A folding saw needs a blade that cuts green branches up to 100 mm thick on the pull stroke, with 150 N along it and 40 N at its tip either way. The pivot is the datum, and the folded blade lies along x with its teeth up: it turns on a 5 mm shank between steel faces 1.3 mm apart, and folded it rests at its tip on a step at y = -1.8 that ends at x = 244.5, under a hand opening that comes down to (84, 4) and (150, -1); after swinging 160 degrees down and forward its back meets a steel edge at (-17.1, 15.6). A claw on a pin at (14, 22.4) locks both positions, its flanks 13.3 and 16.2 mm from the pin and closing by 5 degrees a side toward a tip that reaches (2.2, 13.6), and 100,000 blades a year go into wet, sappy use.

Strip of O1 tool steel, 1.2 mm thick, suits the 1.3 mm gap. It is blanked with hole and notches in one die, hardened to 52 HRC, ground and lacquered. 

Fifty-two teeth at 3.6 mm make 187 mm of concave edge, which leaves 87 mm of stroke in the thickest branch. Each has three facets ground at 45 degrees, on alternate faces from tooth to tooth. Instead of setting the teeth, I hollow-grind the plate to between 0.82 and 0.96 mm, for at least 0.12 mm of clearance a side.

The heel's radius of 16.5 mm lets the claw in by about 2.5 mm. Each notch touches one flank of the claw, so it wedges the blade against its stop, and has 0.3 mm of play on the other. The open notch's root, with a 1 mm radius, is the weak spot under 40 N of folding load. A toothless land at the tip takes the folded stop.

CAD program (CadQuery, mm):

```python
"""Blade."""

import math
import cadquery as cq

BLADE_T = 1.2
HEEL_R, HEEL_ARC = 16.5, (55, 247)
PIVOT_HOLE = 5.1
BACK = [(-5.5, -15), (12, -20.9), (55, -30), (115, -34.8), (176, -30.7), (216, -22.2), (242.5, -12.6)]
TOOTH_PITCH, TOOTH_H, TEETH, BEVEL = 3.6, 5.4, 52, 45
TOOTH_LEAN = 0.3  # of a pitch from gullet to point: the steep flank cuts on the pull
TOP_FACET = (0.55, 4.7)  # the third facet falls from the point to this share of a pitch and this height
EDGE_CENTRE, GULLET_R, FIRST_GULLET = (171, 585), 595, -101.45
RICASSO = (28, 9)  # plain edge between teeth and heel
TIP_LAND, TIP_R = -1.8, 1.2  # toothless, it stops the folded blade
WAIST, WAIST_T, BACK_RISE = (45, -7), 0.85, 0.11  # hollow ground from here on: so thin here, and thicker toward the back by degrees a side
HOLLOW_ARC, HOLLOW_RAMP = (-104, -82), 5  # about the edge's centre; the wheel's rim leaves a ramp of so many degrees
TOOTH_LAND, PLUNGE = 3.5, -7.5  # so much of each tooth keeps the strip's thickness, and so does the heel, up to a line at this slant
SWING = 160
HEAD_SLOPE = 24
PIN = (14, 22.4)
CLAW_R, CLAW_TAPER = (13.3, 16.2), 5  # the flanks wind about the pin and close toward the tip by a self-locking angle
CLAW_RISE, CLAW_DROP = 12, (15.5, 10.5)  # degrees that they reach up and down
CLAW_TIP = 0.5
NOTCH_PLAY, NOTCH_SPARE = 0.3, 6.5  # on the idle flank, and degrees under the claw: room for the wedge to take up play and wear
NOTCH_ROOT, NOTCH_LIP = 1, 0.4  # radii
FAR = 100  # beyond any piece
LEVER = cq.Location((*PIN, 0), (0, 0, 1), HEAD_SLOPE)
WAIST_FACE = cq.Location((*WAIST, WAIST_T / 2), (1, 0, 0), -BACK_RISE)


def polar(r, angle, centre=(0, 0)):
    a = math.radians(angle)
    return (centre[0] + r * math.cos(a), centre[1] + r * math.sin(a))


def polygon(points):
    return cq.Face.makeFromWires(cq.Wire.makePolygon(points, close=True))


def claw(plays=(0, 0), deeper=0, radius=CLAW_TIP):
    """The pawl's claw, or with play on its inner or outer flank a notch."""
    taper = math.tan(math.radians(CLAW_TAPER))
    inner, outer = [
        [polar(r + side * (play - r * math.radians(a) * taper), 180 + a) for a in (-CLAW_RISE, drop / 2, drop + deeper)]
        for r, drop, side, play in zip(CLAW_R, CLAW_DROP, (-1, 1), plays)
    ]
    wire = (
        cq.Workplane()
        .moveTo(*outer[0])
        .threePointArc(outer[1], outer[2])
        .lineTo(*inner[2])
        .threePointArc(inner[1], inner[0])
        .close()
        .val()
    )
    face = cq.Face.makeFromWires(wire)
    return face.fillet2D(radius, sorted(face.Vertices(), key=lambda v: v.Y)[:2])


def tooth_point(k, height=0):
    return polar(GULLET_R - height, FIRST_GULLET + math.degrees(k * TOOTH_PITCH / GULLET_R), EDGE_CENTRE)


def tip_land():
    """Where the land behind the last tooth begins."""
    return (tooth_point(TEETH)[0] + 0.8, TIP_LAND)


def teeth():
    """Gullet, point, end of the top facet and next gullet of each tooth."""
    return [(tooth_point(k), tooth_point(k + TOOTH_LEAN, TOOTH_H), tooth_point(k + TOP_FACET[0], TOP_FACET[1]), tooth_point(k + 1)) for k in range(TEETH)]


def rounded_back(end):
    """The curved back and the arc that rounds it into the straight tip, which runs up to the given end."""
    straight = (BACK[1][0] - BACK[0][0], BACK[1][1] - BACK[0][1])
    back = cq.Workplane().spline(BACK[1:], tangents=[straight, polar(1, 22)]).val()
    corner = cq.Vector(*BACK[-1])
    rise = (cq.Vector(*end) - corner).normalized()
    outward = cq.Vector(rise.y, -rise.x, 0)

    # the arc's centre lies at its radius from both the back and the tip
    low, high = 0.99, 1.0
    for _ in range(50):
        at = (low + high) / 2
        along = back.tangentAt(at)
        down = cq.Vector(along.y, -along.x, 0)
        centre = back.positionAt(at) - down * TIP_R
        if (corner - centre).dot(outward) > TIP_R:
            low = at
        else:
            high = at

    trimmed = back.trim(back.paramAt(0), back.paramAt(at))
    arc = cq.Edge.makeThreePointArc(
        back.positionAt(at),
        centre + (down + outward).normalized() * TIP_R,
        centre + outward * TIP_R,
    )
    return trimmed, arc


def blade_outline():
    edge = [p for tooth in teeth() for p in tooth[:3]] + [tooth_point(TEETH)]
    tip = [tip_land(), (BACK[-1][0] + 0.5, TIP_LAND)]
    front = [RICASSO, tooth_point(-1, TOOTH_H * 0.8), *edge, *tip]
    heel = [cq.Vector(*polar(HEEL_R, a)) for a in (HEEL_ARC[0], sum(HEEL_ARC) / 2, HEEL_ARC[1])]
    back, tip_arc = rounded_back(tip[-1])
    wire = cq.Wire.assembleEdges(
        [
            cq.Edge.makeThreePointArc(*heel),
            *cq.Wire.makePolygon([heel[2], cq.Vector(*BACK[0]), cq.Vector(*BACK[1])]).Edges(),
            back,
            tip_arc,
            *cq.Wire.makePolygon([tip_arc.endPoint(), *[cq.Vector(*p) for p in front[::-1]], heel[0]]).Edges(),
        ]
    )
    outline = cq.Face.makeFromWires(wire)
    outline = outline.fillet2D(TIP_R, [max(outline.Vertices(), key=lambda v: v.X)])
    for turn, plays in ((0, (NOTCH_PLAY, 0)), (SWING, (0, NOTCH_PLAY))):  # each notch wedges the blade against its stop
        notch = claw(plays, NOTCH_SPARE, NOTCH_ROOT).moved(cq.Location((0, 0, 0), (0, 0, 1), turn) * LEVER)
        outline = outline.cut(notch).Faces()[0]
    lips = [v for v in outline.Vertices() if abs(math.hypot(v.X, v.Y) - HEEL_R) < 1 and v.X < HEEL_R / 2]
    return outline.fillet2D(NOTCH_LIP, lips)


def facets():
    """Both ends of each cutting edge, the steel on its left, and the face on which it is ground: 1 or -1 from tooth to tooth."""
    return [(cq.Vector(*a), cq.Vector(*b), (-1) ** k) for k, tooth in enumerate(teeth()) for b, a in zip(tooth, tooth[1:])]


def above(location):
    """The space over a slanted plane."""
    return cq.Workplane(obj=cq.Workplane().box(6 * FAR, 6 * FAR, FAR, centered=(True, True, False)).val().moved(location))


def hollow():
    """What is ground off one face, so that the plate clears the kerf of the teeth."""
    start = cq.Plane(
        origin=(*EDGE_CENTRE, BLADE_T / 2),
        xDir=(*polar(1, HOLLOW_ARC[0]), 0),
        normal=(*polar(1, HOLLOW_ARC[0] - 90), 0),
    )
    rim = (GULLET_R - TOOTH_H + TOOTH_LAND, 0)
    top, foot = polar(TOOTH_LAND, 180 - HOLLOW_RAMP, rim), polar(TOOTH_LAND, -HOLLOW_RAMP, rim)
    ring = (
        cq.Workplane(start)
        .polyline([top, foot, (rim[0] + FAR, foot[1]), (rim[0] + FAR, top[1])])
        .close()
        .revolve(HOLLOW_ARC[1] - HOLLOW_ARC[0], (0, 0, 0), (0, 1, 0))
    )
    plunge = WAIST_FACE * cq.Location((0, 0, 0), (0, 0, 1), PLUNGE) * cq.Location((0, 0, 0), (0, 1, 0), HOLLOW_RAMP)
    return ring.intersect(above(WAIST_FACE)).intersect(above(plunge))


land = BLADE_T / math.tan(math.radians(BEVEL))
blade = (
    cq.Workplane(obj=blade_outline())
    .extrude(BLADE_T / 2, both=True)
    .cut(cq.Workplane().circle(PIVOT_HOLE / 2).extrude(BLADE_T, both=True))
)

wedges = []
for a, b, side in facets():
    along, z = (b - a).normalized(), cq.Vector(0, 0, side * BLADE_T / 2)
    left = cq.Vector(-along.y, along.x, 0)
    wedges.append(cq.Solid.extrudeLinear(polygon([a - z, a + z + left * land, a + z]), b - a))
blade = cq.Workplane(obj=blade.val().cut(*wedges).clean())

blade = blade.cut(hollow()).cut(hollow().mirror("XY"))

result = blade
```
